- Moves a 2x telescope into and out of a microscope's beam, 40 mm along x.
- Datum: telescope axis; z = 0 is the mounting face of the guide block, with the slide hanging below it.
- Guide block, size 9, running along x: M3 threads 10 × 15 mm apart, centred at y = 32.
- Telescope: 40 g, 28 mm across, M24x1 thread 5 long; it reaches 30 mm below its shoulder.
- The objective's ring can rise to z = -38.5 under the telescope.
- Drive nut: axis along x at y = 59, z = -12; 8 mm body, 19 mm flange, two M2.5 screws 13 apart in y. The motor is on the -x side, and the flange seats from there at x = -17. It pushes with up to 25 N.
- Dark, clean interior; reflections harm the image.
- One per machine, 200 a year.

Height is what is scarce: 38.5 mm less the telescope's 30 leaves 8.5 mm for the plate and a gap. I make the plate 5.5 mm thick. It takes the telescope's whole 5 mm thread and leaves 3 mm above the objective's ring.

The plate is 34 mm wide, 3 mm beyond the telescope on each side, and runs from y = -17 to 70 so that lens, guide and nut sit in one line. Four 3.4 mm holes take the guide block's screws.

The nut needs a face square to x, so a lug 8 mm thick and 22 mm wide drops to z = -20. It has an 8.2 mm hole for the nut's body and two 2.9 mm holes for its screws. The nut pulls 27 mm beside the guide: 25 N × 27 mm = 0.7 N m at worst, which the block takes.

Plate and lug are milled from one piece of 6061, from below, so no joint can tilt the lens. Black anodising cuts reflections.

CAD program (OpenSCAD, mm):

```openscad
// Changer slide. About the axis of its lens, with its top at z = 0; its lug takes the nut.

$fn = 96;
eps = 0.01;

// ISO 273 medium
CLEAR_2_5 = 2.9;
CLEAR_3 = 3.4;

// miniature profile rail, size 9
GUIDE_9_HEIGHT = 10;
GUIDE_9_HOLES = [10, 15];

SMALL_NUT = [8, 19, 4, 13];  // body, flange, flange thickness, screw pitch
CHANGER_RAIL_Y = 32;
CHANGER_HALF = 17;
CHANGER_BACK = 70;
CHANGER_T = 5.5;
CHANGER_LUG = [8, 22, 18];  // thick, wide, drop
CHANGER_SCREW = [59, -22];
CHANGER_THREAD = 24;
CHANGER_NUT_Z = CHANGER_SCREW[1] + GUIDE_9_HEIGHT;

thick = CHANGER_LUG[0];
wide = CHANGER_LUG[1];
drop = CHANGER_LUG[2];

module plate() {
    translate([-CHANGER_HALF, -CHANGER_HALF, -CHANGER_T])
        cube([2 * CHANGER_HALF, CHANGER_BACK + CHANGER_HALF, CHANGER_T]);
}

module lug() {
    translate([-CHANGER_HALF, CHANGER_BACK - wide, -drop - 2])
        cube([thick, wide, drop + 2]);
}

// A hole down through the plate.
module plate_hole(x, y, diameter) {
    translate([x, y, -CHANGER_T - eps])
        cylinder(d = diameter, h = CHANGER_T + 2 * eps);
}

// A hole through the lug, along x.
module lug_hole(y, diameter) {
    translate([-CHANGER_HALF - eps, y, CHANGER_NUT_Z])
        rotate([0, 90, 0])
            cylinder(d = diameter, h = thick + 2 * eps);
}

difference() {
    union() {
        plate();
        lug();
    }

    plate_hole(0, 0, CHANGER_THREAD);
    for (sx = [-1, 1], sy = [-1, 1])
        plate_hole(sx * GUIDE_9_HOLES[0] / 2,
                   CHANGER_RAIL_Y + sy * GUIDE_9_HOLES[1] / 2, CLEAR_3);

    lug_hole(CHANGER_SCREW[0], SMALL_NUT[0] + 0.2);
    for (s = [-1, 1])
        lug_hole(CHANGER_SCREW[0] + s * SMALL_NUT[3] / 2, CLEAR_2_5);
}
```
